Under a robot's outer arm a 44 mm round hole in the flat cast floor lets a fitter lead a toothed belt onto its pulley and feel its tension. It has to be closed in use, against dust and fingers, by a cover held at three M3 threads, evenly spaced on a 54 mm circle about the hole's centre. The arm is painted white and works indoors; the cover bears no load but its own weight, and it is opened a few times in the machine's life. One goes into each arm, 100 a year.

With no load to bear, this can be the simplest piece that lies flat: a disc of 2 mm aluminium, laser cut, tumbled to take off the burr and painted to match the arm.

The screw circle fixes its size. A diameter of 62 mm leaves 2.3 mm of metal outside the 3.4 mm holes and laps the opening by 9 mm all round, so it covers the hole well without a gasket or a step. Three screws are enough, because three points always seat and there is no pressure behind the cover.

The holes are plain and the edge is square. A countersink or a milled rim would add a second operation on the underside of the arm, where nobody sees or touches it in use.

The part in build123d (millimetres):

```python
"""Belt hatch. It closes the opening through which the toothed belt is led onto its pulley and its tension is felt."""

from build123d import *

UP = (Align.CENTER, Align.CENTER, Align.MIN)
CLEAR = {3: 3.4, 4: 4.5, 5: 5.5, 6: 6.6, 10: 11}
LID_T = 2
HATCH = 62
HATCH_PCD = 54


def ring(pcd, count, z=0, start=0, x=0, y=0):
    """Points on a bolt circle."""
    return [Vector(x, y, z) + Vector(pcd / 2, 0, 0).rotate(Axis.Z, start + 360 * k / count) for k in range(count)]


def post(d, z0, z1, points=((0, 0),), mode=Mode.ADD):
    with Locations(*[(*tuple(p)[:2], z0) for p in points]):
        Cylinder(d / 2, z1 - z0, align=UP, mode=mode)


def hatch_screws(z=0, x=0, y=0):
    return ring(HATCH_PCD, 3, z, 60, x, y)


with BuildPart() as hatch:
    post(HATCH, 0, LID_T)
    post(CLEAR[3], 0, LID_T, hatch_screws(), Mode.SUBTRACT)

result = hatch.part
```
